In an axial piston pump this plate sets the stroke: a lever tilts it, and nine pistons push on it. Datum: where shaft axis (x, forward) and tilt axis (y) cross.

- A hard steel ring, 34 × 72.8 × 1.5, lies on it with its running face at x = 9. The plate must not touch the 75 mm barrel, whose front is at x = −9.
- The shaft, 25 mm, passes through at every tilt.
- Taper roller bearings, bore 26.99 with a 3.5 corner, stand with their inner faces at y = ±51.
- On one side it runs on through a 20 mm lip seal at y = −69.5 to −76.5, to a 14.3 square for the lever, ending near −115.
- Housing: radius 51 inside, with a 70.5 mm bore at each side about the tilt axis, filled by a cover from y = ±52 outward; stop pads at x = 36, 30 mm above and below the axis, for 17° each way.
- Load: 28.5 kN forward, 13 mm off centre, pulsating.
- 6,000 a year.

28.5 kN must cross from the middle to two bearings with little bending, in a room closed by the barrel behind and the housing in front. So the plate is a deep dish: its sides reach back past the barrel's front, and 23 mm of steel stands behind the hard ring, thinning to 16 at its edge under the bevels.

It is 42CrMo4, sand cast with a core for the hollow, turned between centres and tempered to 38 HRC. Trunnions, seal journal and the ring's recess are then ground.

At the trunnion roots a 3 mm radius fits under the bearing's 3.5 corner, against a 37.5 shoulder. The nearer bearing takes 17.4 kN, 7.5 mm out from the shoulder: 130 N·m, which is 68 N/mm² on the 27 mm trunnion and about 110 with the notch. The critical place is the edge of the shaft's hole at the back, where 650 N·m crosses the two webs beside the hole: about 220 N/mm², and I estimate 400 with the notch, against a fatigue limit near 560. Both places are to be tested.

The shaft's hole is a straight 32 mm bore, widened by two 27 mm bores tilted 17° each way, which leave 1 mm around the shaft at full tilt. Two bevels on the back, at the same angles, lie flat on the stop pads.

The model, in CadQuery:

```python
"""Swashplate."""

import math
import cadquery as cq


def tan(angle):
    return math.tan(math.radians(angle))


DRAFT = 2
PRESS = 0.03
CASE_R = 51
STOP_X = 36
CONE_Y, TAPER = 51, (26.99, 50.29, 14.22)  # taper roller bearing L44649/L44610
ARM_SEAL = (20, 33, 7)
CONE_SEAT = TAPER[0] + PRESS
CENTRE_HOLE = (3.2, 7, 7)  # drill, depth, mouth
TILT = 17
SHOE_FACE = 9
INSERT = (34, 72.8, 1.5)
SWASH_R, SWASH_BACK, SWASH_RECESS, SWASH_HOLE, SWASH_CLEAR = 46, 33.5, 73, 32, 27  # a deep dish; the last is the shaft's room at full tilt
SWASH_FACE, DISH_FLOOR = SHOE_FACE + INSERT[2], SHOE_FACE - 0.5
DISH = [(98, -21), (77.6, DISH_FLOOR - 2.5), (SWASH_RECESS - 1, DISH_FLOOR, 3)]  # its hollow, which clears the barrel at full tilt
YOKE_Y, YOKE_OUT, YOKE_Z = 38.6, CONE_Y - 1, 17
YOKE = [(0, 29, 6), (-19.5, 12, 10)]  # half of its outline behind the dish
SWASH_SWEEP = [(0, 0, 0), (49, 0, 0), (49, 14, 30), (32, 38, 12), (31, YOKE_OUT + 1, 8), (0, YOKE_OUT + 1, 0)]  # what it may fill as it tilts: radius, y
SHOULDER_D, SHOULDER_Y, ROOT_R, TRUNNION_END = 37.5, CONE_Y - 5, 3, 65.5
ARM_D, ARM_SQUARE, ARM_ROOT, ARM_END, ARM_GROOVE = 17.5, 14.3, 80, 114.5, (13.5, 100, 2)
TRUNNION_ROOT = [(SHOULDER_D, CONE_Y), (CONE_SEAT + 2 * ROOT_R, CONE_Y), (CONE_SEAT, CONE_Y + ROOT_R, -ROOT_R)]
SHORT_TRUNNION = [*TRUNNION_ROOT, (CONE_SEAT, TRUNNION_END - 1.5), (TAPER[0] - 3, TRUNNION_END)]
ARM = [*SHORT_TRUNNION, (ARM_SEAL[0], TRUNNION_END), (ARM_SEAL[0], ARM_ROOT - 3), (ARM_D, ARM_ROOT - 0.5), (ARM_D, ARM_END - 1.8), (ARM_D - 3.6, ARM_END)]
SIDES = (-1, 1)


def turned(place, *profile):
    """The solid of revolution of a closed profile, about the y of that place."""
    outline = cq.Workplane(place).moveTo(profile[0][0] / 2, profile[0][1])
    for d, y, *radius in profile[1:]:
        if radius:
            outline = outline.radiusArc((d / 2, y), -radius[0])
        else:
            outline = outline.lineTo(d / 2, y)
    return outline.close().revolve(360, (0, 0), (0, 1))


def spun(place, profile):
    """A turned profile, closed along its axis."""
    return turned(place, (0, profile[0][1]), *profile, (0, profile[-1][1]))


def drilled(place, d, depth, point):
    """The room of a drilled hole, down from y = 0."""
    return turned(place, (0, 0), (d, 0), (d, -depth), (0, -depth - d / 2 * tan(90 - point / 2)))


def centre_hole(place):
    d, depth, mouth = CENTRE_HOLE
    return drilled(place, d, depth, 118).union(drilled(place, mouth, 0.01, 60))


def facing(at, way):
    """The place whose y points that way."""
    x_dir = cq.Vector(0, 1, 0) if way[0] else cq.Vector(1, 0, 0)
    return cq.Plane(at, x_dir, x_dir.cross(cq.Vector(*way)))


def rounded(corners):
    wire = cq.Wire.makePolygon([cq.Vector(x, y, 0) for x, y, _ in corners], close=True)
    for *at, radius in corners:
        if radius:
            corner = min(wire.Vertices(), key=lambda v: math.dist(v.toTuple()[:2], at))
            wire = wire.fillet2D(radius, [corner])
    return wire


def swash_hollow():
    hollow = spun(facing((0, 0, 0), (1, 0, 0)), DISH)
    for side in SIDES:
        wall = cq.Plane((DISH_FLOOR, side * YOKE_Y, 0), (0, 0, 1), (tan(DRAFT), side, 0))
        hollow = hollow.cut(cq.Workplane(wall).rect(200, 200).extrude(50))
    return hollow


def swash_body():
    # The dish with a yoke at each side
    y, z = SWASH_R * math.cos(math.radians(50)), SWASH_R * math.sin(math.radians(50))
    yokes = rounded([(y, z, 0), (-y, z, 0), (-YOKE_OUT, YOKE_Z, 5), (-YOKE_OUT, -YOKE_Z, 5), (-y, -z, 0), (y, -z, 0), (YOKE_OUT, -YOKE_Z, 5), (YOKE_OUT, YOKE_Z, 5)])
    plan = cq.Sketch().circle(SWASH_R).face(yokes).clean()
    body = cq.Workplane("YZ").placeSketch(plan).extrude(SWASH_BACK + 1, taper=1.2).mirror("YZ", union=True)

    half = SWASH_SWEEP[2:]
    sweep_room = cq.Sketch().face(rounded(half + [(r, -y, f) for r, y, f in half[::-1]]))
    body = body.intersect(cq.Workplane("XY").placeSketch(sweep_room).revolve(360, (0, 0), (0, 1)))

    half = [(SWASH_BACK, CASE_R, 0), (0, CASE_R, 0), *YOKE]
    outline = cq.Sketch().face(rounded(half + [(x, -z, r) for x, z, r in half[::-1]]))
    body = body.intersect(cq.Workplane("XZ").placeSketch(outline).extrude(CONE_Y, both=True))
    return body.cut(swash_hollow())


swash = swash_body()
for side, profile in ((1, SHORT_TRUNNION), (-1, ARM)):
    way = (0, side, 0)
    swash = swash.union(spun(facing((0, 0, 0), way), [(SHOULDER_D, SHOULDER_Y), *profile]))
    swash = swash.cut(centre_hole(facing((0, side * profile[-1][1], 0), way)))

inside, start, width = ARM_GROOVE
swash = swash.cut(
    turned(facing((0, 0, 0), (0, -1, 0)), (inside, start), (ARM_D + 1, start), (ARM_D + 1, start + width), (inside, start + width))
)
swash = swash.cut(
    cq.Workplane("XZ", origin=(0, -ARM_ROOT, 0))
    .circle(ARM_D)
    .polygon(4, ARM_SQUARE * math.sqrt(2))
    .extrude(ARM_END)
)
swash = swash.cut(
    spun(facing((0, 0, 0), (1, 0, 0)), [(SWASH_RECESS, 0), (SWASH_RECESS, SWASH_FACE), (SWASH_HOLE, SWASH_FACE), (SWASH_HOLE, 40)])
)
for side in SIDES:  # the shaft's room, and the bevels that stop it on the housing
    way = (math.cos(math.radians(TILT)), 0, side * math.sin(math.radians(TILT)))
    swash = swash.cut(spun(facing((0, 0, 0), way), [(SWASH_CLEAR, 0), (SWASH_CLEAR, STOP_X), (120, STOP_X), (120, 50)]))

result = swash
```
